Top half of a 49 g indoor quadcopter. It guards the rotors from above and from the sides and lets their air through. Datum: floor under the craft's centre, nose toward -y; mm.

- Rotors: 36 across, at (±31.5, ±22.5), between z 19.9 and 24.9; tips reach z 23.3.
- Lower frame nests inside: 103.6 x 84.3, corners R18.3, centred at y 0.15.
- 1.2 mm screws enter 3.7 upward from faces at (±13.1, ±11.25, 22.5) and (±49.5, ±11.25, 18).
- Nose: glued bezel, flange 10.5, spigot 8.5, at z 20; 3 mm lamps at x ±10.3, z 17.2.
- Thumb key, 9 across, at y 19.5; its 1.1 thick leaf, with a 2.5 x 1.3 hole, is glued at y 7.5 under z 32.4.
- Battery, 19 wide, top at z 24, leaves through the tail.
- Circuit board: hold down at (±9, 23.5, 26.2).
- Video board, upright, 18 wide, at y -34.5, top at z 27: keep it from rising out of its slots.
- Cover lead grooves at (±11.1, ±14.5).
- Envelope 120 x 100 x 40; falls of 1 m.
- 200,000 a year; one mould slide at most.

The shell has to be a guard, a lid and a carrier for small parts, so I mould it in one piece. ABS is stiff enough for thin bars and takes the glue for key and bezel.

The rim is 1.05 mm thick and the domed roof 0.95 mm. Over each pair of rotors a diagonal grid follows the dome, in a recess 0.5 mm deep. Its bars are about 1 mm wide and 1.05 mm deep and cover about 7% of the disc. They clear the blade tips by about 1.7 mm. The openings narrow upward, so the core forms them and draws out below. Only the nose, with its holes and collar, needs the slide.

Posts of 3 mm hang down to the eight screw faces, with 1 mm pilot holes 4.9 mm deep. Webs tie the outer four to the rim. Ribs from the roof hold down the board's tail, and four tongues shut the lead grooves. A flat seat with a peg takes the key's leaf, and a notch in the tail lets the battery out.

The part in CadQuery (millimetres):

```python
"""Upper shell."""

import math
import cadquery as cq

WALL = 0.92
RIB = 1.1
DRAFT, TUB_DRAFT, RIM_DRAFT, PIN_DRAFT, SHUT_OFF = 0.6, 0.53, 1, 0.8, 3  # degrees
FIT = 0.15
SIDES = (1, -1)
CORNERS = ((1, -1), (1, 1), (-1, 1), (-1, -1))  # front left, rear left, rear right, front right
WIDTH, LENGTH, CORNER_R = 106, 87, 19.5
RIM, RIM_Z, RIM_EDGE_R = 1.05, 25, 1
CROWN_RISE, CROWN_SPAN = 9.3, (109, 88)
CROWN_ACROSS, CROWN_ALONG = (0, 1.2, 1.1, 1.2, 0), (0, 1.4, 0.8, 1.4, 0)  # control heights, as shares of the rise
ROOF = 0.95
BELLY_Z, BELLY_RISE = 11.7, 3.3  # the underside is an arc from rim to rim
BASE_Z, TOP_Z = 11, 36  # between these the outline is drawn
SEAM_Z = 22.5
SEAM_GAP = 0.1
RIM_RIB, SIDE_RIB_Y, TAIL_RIB_X = 0.9, 24, 12.4
SIDE_RIB, END_RIB, CORNER_RIB = 0.8, 0.5, 1.1  # how far they stand in from the rim
ROTOR_X, ROTOR_Y = 31.5, 22.5
GRID_X, GRID_Y = 16.3, ROTOR_Y / 2
GRID_ANGLE = math.degrees(math.atan2(GRID_Y, GRID_X))
BAR, BAR_DEPTH, BAR_EDGE_R = 0.9, 1.05, 0.38
BAY_X, BAY_INSET, BAY_R, BAY_CORNER_R = 11.8, 1.9, 13, 20.5
RECESS_X, RECESS_INSET, RECESS = 10.6, 1.3, 0.5
GUSSET_R, CELL_R = 4, 0.5
PILOT_D = 1
PILOT_DEPTH = 4.9
POST_D = 3
POSTS = ((13.1, SEAM_Z), (49.5, 18))  # x, and the height at which shell and frame meet
KEY_Y = 19.5
KEY_D = 9
KEY_SLIT = 0.4
KEY_NECK, KEY_NECK_Y = 2.2, 13
KEY_SEAT, KEY_SEAT_Y, KEY_SEAT_Z, KEY_PEG = (5, 4), 7.5, 32.4, (2.4, 1.2)  # its leaf is fixed under the roof
KEY_LEAF = 1.1
NOSE_Y = -LENGTH / 2
LENS_Z = 20
COLLAR_D, COLLAR_PROUD = (12, 13.2), 0.6
BROW_LENGTH, BROW_RISE = 7.5, 2.3
BEZEL_D = 10.5
BEZEL_SINK = 0.4
SPIGOT_D = 8.5
NOSE_PLAY = 0.2
LAMP_X = 10.3
LAMP_Z = 17.2
LAMP_D = 3
RING_H = 2
STAY_H = 2.5
PACK_W = 19
PACK_H = 11.2
PACK_Z = 12.8
PACK_PLAY = 0.2
TUNNEL_X, TUNNEL_Z = PACK_W / 2 + PACK_PLAY, PACK_Z + PACK_H + PACK_PLAY
ROOF_RAIL_Y = 27
BOARD = (19.6, 56, 0.8)
BOARD_Z = 25.4
HOLD_DOWN, HOLD_DOWN_AT = (1.4, 1.25), (9, 23.5)  # the shell keeps the board's tail on its rails
BOARD_TOP = BOARD_Z + BOARD[2]
VIDEO = (18, 0.8, 14)
VIDEO_Y = -34.5
VIDEO_Z = 13
RISER_Y = 14.5
RISER_Z = 15.6
TONGUE, TONGUE_X = (1.05, 1.8), 12.15


def drafted(sketch, z0, z1, angle=DRAFT):
    """The sketch, true to size at z0, drawn to z1. It narrows on the way by the angle."""
    return cq.Workplane(origin=(0, 0, z0)).placeSketch(sketch).extrude(z1 - z0, taper=angle)


def pads(size, centres, z0, z1=TOP_Z, angle=DRAFT, r=0):
    """Blocks at the centres, true to size at z0. They widen on the way to z1 by the angle."""
    grow = abs(z1 - z0) * math.tan(math.radians(angle))
    sketch = cq.Sketch().push(centres).rect(size[0] + 2 * grow, size[1] + 2 * grow).reset()
    if r:
        sketch = sketch.vertices().fillet(r + grow).reset()
    return drafted(sketch, z1, z0, angle)


def fourfold(x, y):
    return [(sx * x, sy * y) for sx, sy in CORNERS]


def twofold(x, y):
    return [(side * x, y) for side in SIDES]


def plan(inset=0):
    """The body's outline, set in all round."""
    return cq.Sketch().rect(WIDTH - 2 * inset, LENGTH - 2 * inset).vertices().fillet(CORNER_R - inset).reset()


def bezier(heights, t):
    """The height at t of the curve with these control heights."""
    n = len(heights) - 1
    return sum(math.comb(n, i) * h * t**i * (1 - t) ** (n - i) for i, h in enumerate(heights))


def crown(drop=0):
    """All that lies under the pillow-shaped top, lowered by drop."""
    steps = [k / 40 for k in range(41)]
    net = [
        [
            cq.Vector(
                (u - 0.5) * CROWN_SPAN[0],
                (v - 0.5) * CROWN_SPAN[1],
                RIM_Z - drop + CROWN_RISE * bezier(CROWN_ACROSS, u) * bezier(CROWN_ALONG, v),
            )
            for v in steps
        ]
        for u in steps
    ]
    top = cq.Face.makeSplineApprox(net, tol=1e-3, minDeg=4, maxDeg=8)
    return cq.Workplane(obj=cq.Solid.extrudeLinear(top, cq.Vector(0, 0, -30)))


def belly(rise=0):
    """All that lies under the arc of the underside, raised by rise."""
    radius = (WIDTH / 2) ** 2 / (2 * BELLY_RISE)
    low = BELLY_Z + rise
    end = low + radius - math.sqrt(radius**2 - WIDTH**2)
    return (
        cq.Workplane("XZ")
        .moveTo(-WIDTH, -TOP_Z)
        .lineTo(WIDTH, -TOP_Z)
        .lineTo(WIDTH, end)
        .threePointArc((0, low), (-WIDTH, end))
        .close()
        .extrude(LENGTH, both=True)
    )


def bay(x, inset, corner=BAY_CORNER_R):
    """The left bay, from x beside the spine to inset inside the outline."""
    outer = WIDTH / 2 - inset
    return (
        cq.Sketch()
        .push([((x + outer) / 2, 0)])
        .rect(outer - x, LENGTH - 2 * inset)
        .reset()
        .vertices(">X")
        .fillet(corner - inset)
        .reset()
        .vertices("<X")
        .fillet(BAY_R + BAY_X - x)
        .reset()
    )


def sharp_corners(face):
    """The vertices at which a face's outline breaks."""
    found = []
    for vertex in face.Vertices():
        a, b = (
            edge.tangentAt(end)
            for edge in face.Edges()
            for end in (0, 1)
            if (edge.positionAt(end) - vertex.Center()).Length < 1e-4
        )
        if abs(a.dot(b)) < 0.999:
            found.append(vertex)
    return found


def cells(inset=0):
    """The openings of the left grid, set in all round. The small corners over the posts stay shut as gussets."""
    sketch = bay(BAY_X + inset, BAY_INSET + inset).push([(ROTOR_X, k * ROTOR_Y) for k in (-1, 0, 1)])
    for side in SIDES:
        # The diagonal bars
        sketch = sketch.rect(56, BAR + 2 * inset, angle=side * GRID_ANGLE, mode="s")
    openings = []
    for face in sketch.reset().faces().vals():
        if face.Area() < 20:
            continue
        gussets = [v for v in face.Vertices() if abs(v.X - ROTOR_X) > GRID_X + 2 and abs(abs(v.Y) - GRID_Y) < 4]
        if gussets:
            face = face.fillet2D(GUSSET_R - inset, gussets)
        openings.append(face.fillet2D(CELL_R - inset, sharp_corners(face)))
    return openings


def drafted_cells():
    """The openings drawn up from the seam. They narrow on the way."""
    tops = cells((TOP_Z - SEAM_Z) * math.tan(math.radians(DRAFT)))
    solids = []
    for low in cells():
        high = min(tops, key=lambda face: (face.Center() - low.Center()).Length)
        wires = [
            low.outerWire().translate(cq.Vector(0, 0, SEAM_Z)),
            high.outerWire().translate(cq.Vector(0, 0, TOP_Z)),
        ]
        solids.append(cq.Solid.makeLoft(wires, True))
    return cq.Compound.makeCompound(solids)


def along_y(d, y0, y1, x, z):
    """A round hole that lies fore and aft."""
    return cq.Workplane("XZ", origin=(x, y0, z)).circle(d / 2).extrude(y0 - y1)


def grid():
    """The left grid: a plate that follows the crown a step lower, with its openings and rounded bars."""
    plate = (
        cq.Workplane()
        .placeSketch(bay(RECESS_X - WALL, 0.75 * WALL, CORNER_R))
        .extrude(TOP_Z)
        .intersect(crown(RECESS))
        .cut(crown(RECESS + BAR_DEPTH))
        .cut(drafted_cells())
    )
    top = plate.faces().filter(lambda f: len(f.innerWires()) > 0).faces(">Z").val()
    return plate.newObject([edge for wire in top.innerWires() for edge in wire.Edges()]).fillet(BAR_EDGE_R)


def shell_room(inset=RIM, drop=ROOF):
    """The hollow of the upper shell."""
    return drafted(plan(inset), BASE_Z, TOP_Z, RIM_DRAFT).intersect(crown(drop))


def tail_notch():
    """The opening for the battery's head"""
    return pads((2 * TUNNEL_X, 8), [(0, LENGTH / 2)], TUNNEL_Z, BASE_Z - 1, SHUT_OFF)


def nose_holes():
    """The bezel's seat and bore, and the holes for the lamps."""
    face, inside = NOSE_Y - COLLAR_PROUD, NOSE_Y + 2
    return [
        along_y(BEZEL_D + 0.4, face - 1, face + BEZEL_SINK, 0, LENS_Z),
        along_y(SPIGOT_D + 0.1, face, inside, 0, LENS_Z),
        *[along_y(LAMP_D + 2 * NOSE_PLAY, face, inside, side * LAMP_X, LAMP_Z) for side in SIDES],
    ]


def key_opening():
    """The opening in the roof for the power key's disc and neck."""
    return (
        cq.Sketch()
        .push([(0, KEY_Y)])
        .circle(KEY_D / 2 + KEY_SLIT)
        .reset()
        .push([(0, KEY_NECK_Y - KEY_SLIT / 4 + KEY_D / 4)])
        .rect(KEY_NECK + 2 * KEY_SLIT, KEY_D / 2)
        .reset()
    )


def rim_ribs():
    """The ribs that stiffen the rim, and bear on the frame's ring and corner stays when the craft lands."""
    ribs = (
        pads((2 * SIDE_RIB, RIM_RIB), fourfold(WIDTH / 2 - RIM, SIDE_RIB_Y), BELLY_Z + RING_H)
        .union(pads((RIM_RIB, 2 * END_RIB), fourfold(ROTOR_X, LENGTH / 2 - RIM), BELLY_Z + RING_H))
        .union(pads((RIB, 2 * CORNER_RIB), twofold(TAIL_RIB_X, LENGTH / 2 - RIM), BELLY_Z + RING_H))
        .cut(belly(RING_H + SEAM_GAP))
    )
    corner = pads((2 * CORNER_RIB, RIM_RIB), [(CORNER_R - RIM, 0)], BELLY_Z + STAY_H)
    under = belly(STAY_H + SEAM_GAP)
    for sx, sy in CORNERS:
        turned = corner.rotate((0, 0, 0), (0, 0, 1), sy * (90 - sx * (90 - GRID_ANGLE)))
        placed = turned.translate((sx * (WIDTH / 2 - CORNER_R), sy * (LENGTH / 2 - CORNER_R), 0))
        ribs = ribs.union(placed.cut(under))
    return ribs


def shell_insides():
    """What hangs from the roof of the upper shell."""
    outer_x, outer_z = POSTS[1]
    wall_x, tail = WIDTH / 2 - RIM + 0.15, LENGTH / 2 - RIM / 2
    inside = rim_ribs()
    # Screw posts; a web ties the outer ones to the rim
    for x, z in POSTS:
        inside = inside.union(
            cq.Workplane(origin=(0, 0, z))
            .pushPoints(fourfold(x, GRID_Y))
            .circle(POST_D / 2)
            .extrude(TOP_Z - z, taper=-DRAFT)
        )
    inside = inside.union(pads((wall_x - outer_x, RIB), fourfold((wall_x + outer_x) / 2, GRID_Y), outer_z))
    # Beside each inner post a tongue shuts the groove in which a motor's leads climb
    inside = inside.union(pads(TONGUE, fourfold(TONGUE_X, RISER_Y + 0.3), RISER_Z + 2, angle=TUB_DRAFT))
    # A rail that guides the battery from the tail to those of the frame, and stops over the two boards
    inside = inside.union(pads((RIB, tail - ROOF_RAIL_Y), [(0, (tail + ROOF_RAIL_Y) / 2)], TUNNEL_Z))
    inside = inside.union(pads(HOLD_DOWN, twofold(*HOLD_DOWN_AT), BOARD_TOP))
    inside = inside.union(
        pads((WALL, 3), twofold(VIDEO[0] / 2 - WALL, VIDEO_Y), VIDEO_Z + VIDEO[2] + 2 * FIT, angle=0)
    )
    # Seat and peg for the key's leaf
    inside = inside.union(pads(KEY_SEAT, [(0, KEY_SEAT_Y)], KEY_SEAT_Z, r=0.5))
    inside = inside.union(
        pads(KEY_PEG, [(0, KEY_SEAT_Y)], KEY_SEAT_Z, KEY_SEAT_Z - KEY_LEAF - 0.3, angle=0, r=0.3)
    )
    return inside.intersect(shell_room(RIM - 0.3, RECESS + 0.25))


face_y = NOSE_Y - COLLAR_PROUD
# Rim and crown
shell = (
    drafted(plan(), BASE_Z, TOP_Z, RIM_DRAFT)
    .intersect(crown())
    .faces(">Z")
    .edges()
    .fillet(RIM_EDGE_R)
)
# The camera's collar, and the brow that runs from it into the crown
collar = cq.Solid.makeCone(
    COLLAR_D[0] / 2, COLLAR_D[1] / 2, COLLAR_PROUD + 0.3, cq.Vector(0, face_y, LENS_Z), cq.Vector(0, 1, 0)
)
brow = cq.Solid.extrudeLinear(
    cq.Face.makeFromWires(
        cq.Wire.makeCircle(COLLAR_D[1] / 2, cq.Vector(0, NOSE_Y + 0.3, LENS_Z), cq.Vector(0, 1, 0))
    ),
    cq.Vector(0, BROW_LENGTH, BROW_RISE),
)
shell = shell.union(collar).union(brow).cut(shell_room()).cut(belly())
# The two grids lie in shallow recesses
recess, bars = drafted(bay(RECESS_X, RECESS_INSET), SEAM_Z, TOP_Z, 0), grid()
shell = shell.cut(recess).cut(recess.mirror("YZ"))
shell = shell.union(bars).union(bars.mirror("YZ"))
shell = shell.union(shell_insides())
# Openings and pilot holes
shell = shell.cut(drafted(key_opening(), RIM_Z + 5, TOP_Z, 0))
shell = shell.cut(tail_notch())
for hole in nose_holes():
    shell = shell.cut(hole)
for x, z in POSTS:
    shell = shell.cut(
        cq.Workplane(origin=(0, 0, z))
        .pushPoints(fourfold(x, GRID_Y))
        .circle(PILOT_D / 2)
        .extrude(PILOT_DEPTH, taper=PIN_DRAFT)
    )

result = shell
```
